A servo's second gear needs a pinion that carries its wheel's hollow hub and turns at up to 1,140 rpm between two bronze bushes. From the lower bush's thrust face, the hub's roof lies at 0.3 to 3.3 mm and hands over 0.46 N·m at stall. Its toothed socket is 3.98 mm across at the spline's crests and leaves 0.02 mm on each flank for retaining compound. The driven wheel lies at 3.7 to 6.3 mm on an axis 8.4 mm away; it has 33 teeth of module 0.4 and a tip of 13.64 mm. The upper thrust face is at 6.45 mm. The bores are 2.00 mm below, 2.2 mm deep, and 2.02 mm above, 2.55 mm deep. Everything is greased, the mesh pushes with about 275 N, and the yearly need is 30,000.

The centre distance leaves nine teeth for this pinion. With 0.45 module of shift its roots are 2.96 mm across. Running it on a 2 mm pin would leave less than 0.5 mm of steel under the teeth, so I make it solid, in one with its shaft.

It is turned from 16MnCr5 bar, hobbed and case-hardened. Then the journals, 1.98 and 2.00 mm, and the spline's crests are ground in one holding, which keeps the pressed-on wheel true to the journals. Each journal has 0.02 mm of play.

A collar of 2.8 mm rests on the lower bush and lifts the teeth 0.3 mm off it. The next 3 mm of teeth are cropped to 4 mm and pressed into the hub, which stops at the step where the full teeth begin. Those run 3 mm and cover the driven wheel's whole width. They end at 6.3 mm, which leaves 0.15 mm of end play.

The model, in build123d:

```python
"""Second pinion. Origin: the foot of its shaft, 2.2 mm below the lower bush's thrust face; +Z points to the upper bush."""

import math
from typing import NamedTuple
from build123d import *

class Gear(NamedTuple):
    """Involute spur teeth, 20 degrees. The first tooth is centred on +X."""

    module: float
    teeth: int
    shift: float
    topping: float = 0.0  # modules turned off the tips, to leave them a land
    backlash: float = 0.02  # taken off each tooth's thickness

    @property
    def pitch_d(self):
        return self.module * self.teeth

    @property
    def tip_d(self):
        return self.module * (self.teeth + 2 + 2 * self.shift - 2 * self.topping)

    @property
    def root_d(self):
        return self.module * (self.teeth - 2.5 + 2 * self.shift)


class Stub(NamedTuple):
    """A pinion's cropped teeth, which are pressed into its wheel as a spline."""

    pinion: Gear
    d: float
    drill_d: float  # of the wheel's socket, before broaching; it clears the pinion's roots
    lead: float


SHIFT = 0.45
TOPPING = 0.06
PINION_2 = Gear(0.4, 9, SHIFT, 1.5 * TOPPING)
LEAD_IN = 0.3  # on the end of the spline that enters the hub
PIN_D = 2
BUSH_BORE = 2.02
DECK = 23
TOWER_TOP = 27
DECK_BUSH_L = 2.2
DECK_BUSH_SEAT = 2
CENTRE_PIN_Z, TOWER_BUSH_Z = DECK - DECK_BUSH_SEAT, TOWER_TOP - DECK_BUSH_SEAT
GEAR_GAP = 0.4
WHEEL_1_W, WHEEL_2_W, WHEEL_3_W, OUTPUT_W = 0.8, 1.2, 2.6, 4.5
WHEEL_1_Z = CENTRE_PIN_Z + DECK_BUSH_L
WHEEL_2_Z = WHEEL_1_Z + WHEEL_1_W + GEAR_GAP
OUTPUT_Z = WHEEL_2_Z + WHEEL_2_W + GEAR_GAP
WHEEL_3_Z = OUTPUT_Z + OUTPUT_W + GEAR_GAP
STACK_TOP = WHEEL_3_Z + WHEEL_3_W
SPLINE_2 = Stub(PINION_2, 4, 3.1, LEAD_IN)
TOOTH_LEAD = 0.2  # on the upper end of the full teeth, where the driven wheel slides into mesh, and on the ends of both journals
SHAFT_PLAY, SHAFT_COLLAR_D, SHAFT_COLLAR_L, TOP_JOURNAL_L = 0.02, 2.8, 0.3, 2.4  # pinion 2 is cut on its shaft
FOOT_JOURNAL_D, TOP_JOURNAL_D = PIN_D - SHAFT_PLAY, BUSH_BORE - SHAFT_PLAY
STUB_2_START, STUB_2_END, PINION_2_END = DECK_BUSH_L + SHAFT_COLLAR_L, WHEEL_3_Z - GEAR_GAP - TOWER_BUSH_Z, STACK_TOP - TOWER_BUSH_Z  # along that shaft


def tooth_face(gear, tip_d=None):
    """The section of a gear with rounded roots; tip_d crops the teeth."""
    angle, step = math.radians(20), 2 * math.pi / gear.teeth
    thickness = gear.module * (math.pi / 2 + 2 * gear.shift * math.tan(angle)) - gear.backlash
    base_r, tip_r, root_r = gear.pitch_d / 2 * math.cos(angle), (tip_d or gear.tip_d) / 2, gear.root_d / 2
    start_r = max(base_r, root_r + 0.2 * gear.module)
    radii = [start_r + (tip_r - start_r) * (k / 4) ** 1.5 for k in range(5)]

    def half_width(r):
        roll = math.acos(min(base_r / r, 1))
        return thickness / gear.pitch_d + math.tan(angle) - angle - math.tan(roll) + roll

    def polar(r, a):
        return Vector(r * math.cos(a), r * math.sin(a))

    outline = []
    for middle in (k * step for k in range(gear.teeth)):
        rising = [polar(r, middle - half_width(r)) for r in radii]
        falling = [polar(r, middle + half_width(r)) for r in reversed(radii)]
        outline += [
            Edge.make_spline(rising),
            Edge.make_three_point_arc(rising[-1], polar(tip_r, middle), falling[0]),
            Edge.make_spline(falling),
            Edge.make_three_point_arc(falling[-1], polar(root_r, middle + step / 2), polar(start_r, middle + step - half_width(start_r))),
        ]
    return Face(Wire(outline))


def on_level(face, z):
    return face.moved(Location((0, 0, z)))


def led_in_teeth(pinion, start, end, lead=TOOTH_LEAD):
    """Teeth from start to end, their tips bevelled at the end."""
    r = pinion.tip_d / 2
    with BuildPart() as teeth:
        extrude(on_level(tooth_face(pinion), start), end - start)
        with BuildSketch(Plane.XZ):
            Polygon((r - lead, end), (r + lead, end - 2 * lead), (r + lead, end), align=None)
        revolve(axis=Axis.Z, mode=Mode.SUBTRACT)
    return teeth.part


def stubbed_teeth(stub, start, step, end, lead=TOOTH_LEAD):
    """A pinion's teeth, cropped from start to the step that its wheel is pressed up to."""
    r, outside = stub.d / 2, stub.pinion.tip_d
    with BuildPart() as teeth:
        add(led_in_teeth(stub.pinion, start, end, lead))
        with BuildSketch(Plane.XZ):
            Polygon((r - stub.lead, start), (outside, start), (outside, step), (r, step), (r, start + stub.lead), align=None)
        revolve(axis=Axis.Z, mode=Mode.SUBTRACT)
    return teeth.part


foot_r, top_r, collar_r, end = FOOT_JOURNAL_D / 2, TOP_JOURNAL_D / 2, SHAFT_COLLAR_D / 2, PINION_2_END + TOP_JOURNAL_L
with BuildPart() as pinion:
    with BuildSketch(Plane.XZ):
        Polygon((0, 0), (foot_r - TOOTH_LEAD, 0), (foot_r, TOOTH_LEAD), (foot_r, DECK_BUSH_L), (collar_r, DECK_BUSH_L), (collar_r, PINION_2_END),
                (top_r, PINION_2_END), (top_r, end - TOOTH_LEAD), (top_r - TOOTH_LEAD, end), (0, end), align=None)
    revolve(axis=Axis.Z)
    add(stubbed_teeth(SPLINE_2, STUB_2_START, STUB_2_END, PINION_2_END))

result = pinion.part
```
